The distance of a grooving plane's fence is set by this nut, which sits on an arm between the plane's body and the arm's foot, and is turned by the fingertips. Its thread partner is wooden: 22 mm over the crests, 18 mm core, 3.4 mm pitch, 60° flanks. Every millimetre of its thickness is lost from the fence's travel; it bears on hardwood around a hole whose mouth is 26.5 mm across, against a clamping force of about 1.1 kN, the fence's top lies 38 mm from the arm's axis, and two per plane make 80 a year.

Thickness costs travel, so the nut is a disc: 14.5 mm thick and 49.4 mm across, with 13 mm of hub. Between its chamfers the thread has about 10 mm, or three turns. The diameter gives the fingertips leverage for fine setting and stays well clear of the fence.

The rim is hollowed between two beads, which gives a grip without knurling. The bearing face is 38 mm across and puts 1.1 kN on about 580 mm², or 2 MPa, which hardwood carries.

It is turned from acrylic rod and polished. The thread has 0.5 mm of play on diameter to suit a wooden partner. The face towards the foot is dished and ringed.

CAD program (CadQuery, mm):

```python
"""Inner nut."""

from math import radians, tan
import cadquery as cq

THREAD_D, PITCH = 22, 3.4
THREAD_DEPTH, THREAD_TIP, THREAD_ANGLE, THREAD_PLAY = 2, 0.6, 60, 0.5
ROOT_D = THREAD_D - 2 * THREAD_DEPTH
INNER_NUT_L = 14.5
NUT_BORE = ROOT_D + THREAD_PLAY
NUT_CHAMFER = 1.5
INNER_NUT = [(24.7, INNER_NUT_L, 1), (24.7, 12.4, 0.8), (23.7, 12.4), (21, 8.7, 4.5), (23.7, 5), (24.7, 5, 0.8),
             (24.7, 2.2, 1.2), (20, 2.2), (19, 0)]
INNER_NUT_DISH = [(22.8, INNER_NUT_L), (22.5, 13.7), (20.5, 13.7), (14, 13)]


def outline(corners):
    """The face inside a list of corners."""
    points = [c[:2] for c in corners]
    sketch = cq.Sketch().polygon([*points, points[0]])
    for x, y, radius in (c for c in corners if len(c) > 2):
        sketch = sketch.reset().vertices(cq.selectors.NearestToPointSelector((x, y, 0))).fillet(radius)
    return sketch.reset()


def thread_grooves(root_d, outward, length):
    """The turns of a right-hand V-groove that opens outward (1) or inward (-1) from root_d."""
    root, rise = root_d / 2, THREAD_DEPTH + 0.2
    mouth, half = root + outward * rise, THREAD_TIP / 2 + rise * tan(radians(THREAD_ANGLE / 2))
    path = cq.Wire.makeHelix(PITCH, PITCH, root)
    groove = (
        cq.Workplane("XZ")
        .polyline([(root, -THREAD_TIP / 2), (mouth, -half), (mouth, half), (root, THREAD_TIP / 2)])
        .close()
        .sweep(path, isFrenet=True)
    )
    return [groove.translate((0, 0, k * PITCH)) for k in range(-1, int(length / PITCH) + 2)]


profile = (
    outline([(NUT_BORE / 2, 0), *reversed(INNER_NUT), *INNER_NUT_DISH, (NUT_BORE / 2, INNER_NUT_DISH[-1][1])])
    .vertices("<X")
    .chamfer(NUT_CHAMFER)
    .reset()
)
nut = cq.Workplane("YZ").placeSketch(profile).revolve(360, (0, 0, 0), (0, 1, 0))
for groove in thread_grooves(THREAD_D + THREAD_PLAY, -1, INNER_NUT_L):
    nut = nut.cut(groove, clean=False)

result = nut
```
